A dispenser's dose is set by sliding a stop along a slot in its sleeve; this part shows the dose and locks the stop's height. The datum is the sleeve's flat face at the axis of the stop's M3 stud. The slot is 5.4 mm wide in a 2.6 mm wall. Inside, two lugs of the stop stand in the slot, 8.15 mm apart, reaching to 0.4 mm below the face. To the right, a rack runs from the slot's edge to 7.6 mm from its centre, with 0.35 mm deep grooves at 0.85 mm pitch and a crest level with the stud at each 0.1 ml. Scale ticks start 3.1 mm left of centre. A hand knob clamps the part with about 170 N, or frees it by 0.75 mm. The stop pushes along the slot with 30 N, and its height may wander by 0.02 ml at most. Make 20,000 a year, proof against reagent splashes.

The play allowed, 0.02 ml, is 0.17 mm of height at 8.5 mm per millilitre. A key on the plate's back, 8 mm high, therefore fits between the lugs with 0.15 mm in all. It is 5.25 mm wide for the same play in the slot.

Ten teeth, 4.7 mm wide, mesh with the rack. Their slopes turn the 30 N push into a lift of 30 × 0.425/0.35 = 36 N, well under the knob's clamp. Sheared at the root, they see 30/(4.7 × 8.5) = 0.75 MPa.

The key reaches 2.2 mm into the slot and overlaps the lugs by 1.8 mm, a bearing pressure of 30/(5.25 × 1.8) = 3.2 MPa. Moulded PP carries that and resists splashes. When freed, the 0.35 mm teeth clear the rack while the key stays in the slot.

The plate is 2 mm thick, with a 3.2 mm hole for the stud. Its point reaches 6.4 mm left, over the ticks.

CAD program (CadQuery, mm):

```python
"""Pointer plate."""

import cadquery as cq

STUD_THREAD = (3, 0.5)
SLOT_X = 1.2
SLOT_W = 5.4
STROKE = 85
TOOTH, TOOTH_H, RACK_END = STROKE / 100, 0.35, 8.8  # a tooth is 0.1 ml
KEY_L, KEY_T, KEY_PLAY = 8, 2.2, 0.15
KEY_W = SLOT_W - KEY_PLAY
POINTER_H = 10
POINTER_T = 2


def rack_outline(teeth):
    """Teeth as (height, place along the rack), with a valley at 0 and at each pitch."""
    points = [(TOOTH_H * (k % 2), k * TOOTH / 2) for k in range(2 * teeth[0], 2 * teeth[1] + 1)]
    return [(-1, points[0][1]), *points, (-1, points[-1][1])]


r, right = POINTER_H / 2, RACK_END - SLOT_X - 0.2
plate = (
    cq.Workplane("XY")
    .moveTo(right, 0)
    .lineTo(right, r)
    .lineTo(0, r)
    .tangentArcPoint((-3.5, 3.5), relative=False)
    .lineTo(-6.4, 0.3)
    .lineTo(-6.4, 0)
    .mirrorX()
    .extrude(POINTER_T)
)
key = cq.Workplane("XY").rect(KEY_W, KEY_L).extrude(-KEY_T)
teeth = (
    cq.Workplane("YZ")
    .workplane(offset=SLOT_W / 2)
    .polyline([(z, -h) for h, z in rack_outline((-5, 5))])
    .close()
    .extrude(right - SLOT_W / 2)
)

result = (
    plate.union(key)
    .union(teeth)
    .faces(">Z")
    .workplane(origin=(0, 0, 0))
    .hole(STUD_THREAD[0] + 0.2)
)
```
